- Job: in a robot's wrist joint, carry the output's angle back through the hollow motor shaft to an encoder, and keep the wires off that shaft.
- Distances run from the output end.
- Hub: 8.03 mm bore, bonded, 0 to 5.5 mm.
- Rubber seal lip for an 8 mm shaft: 11.9 to 14.9 mm.
- Ball bearing, bore 8 mm: 84.5 to 88 mm; it must slide on from the far end.
- Encoder ring, bore 8 mm: about 89 to 94.4 mm. It is slid along to set its air gap, then locked by a set screw.
- A rubber bush begins at 96 mm.
- A rubber grommet, pushed in through the hub, fills the bore from 0 to 2 mm and holds the wires there.
- The motor shaft, bore 10.5 mm, spins round the tube at up to 3,800 rpm; seal and bearing turn with it.
- Inside: a bundle of four wires, 3.6 mm across, twists by 175° each way.
- Grease on one side of the seal. 9,000 a year.

A rubber lip circles this tube at π × 0.008 × 63 = 1.6 m/s and would wear a groove in soft steel. The tube is therefore stainless 420, turned, hardened to 50 HRC and ground.

Hub, seal, bearing and encoder ring could each have their own step. One diameter from end to end is simpler to grind, and it lets the bearing slide on and the encoder ring move to its gap. It is 7.99 mm h6, so that 8 mm bores pass.

The bore is 5.5 mm. It gives the 3.6 mm bundle room to twist and leaves a wall of about 1.25 mm. Outside, the same distance remains to the spinning shaft.

At 95 mm long the tube ends 0.6 mm past the encoder ring and 1 mm short of the bush. Both ends have a 0.3 mm chamfer outside; the far end has one in the bore too, for the wires. At the output end the bore's edge stays sharp, since it lies against the hub's shoulder and under the grommet.

The far end goes through the seal first. Its chamfer leaves 7.99 − 0.6 = 7.4 mm at 45°, but a lip for an 8 mm shaft wants a lead-in from about 6.5 mm at 15 to 30°. The tube is therefore fitted with a greased, tapered plug in its far end, no thicker than the tube, which opens the lip and is then pulled out.

The model, in CadQuery:

```python
"""Small output tube. Its axis is z: the output end, from which the brief measures, lies at z = -56, and the encoder's end at z = 39."""

import cadquery as cq

mate = -57
deck = 16.5
tube, tube_bore = 8, 5.5
SPACER = 25
TUBE_EASE = 0.01
RING_H = 5.4
READER_H = 2.5
READER_GAP = 0.6
RING_TRAVEL = 0.6  # the output tube stands this far past its encoder ring
board_z = deck + SPACER
output_ring_z = board_z - READER_H - READER_GAP - RING_H
tube_end = output_ring_z + RING_H + RING_TRAVEL

# Ground from end to end, for hub, seal, bearing and encoder ring: diameter, from, to.
d, z0, z1 = tube - TUBE_EASE, mate + 1, tube_end

result = (
    cq.Workplane("XY", origin=(0, 0, z0))
    .circle(d / 2)
    .circle(tube_bore / 2)
    .extrude(z1 - z0)
    .faces(">Z").edges().chamfer(0.3)
    .faces("<Z").edges(cq.selectors.RadiusNthSelector(-1)).chamfer(0.3)
)
```
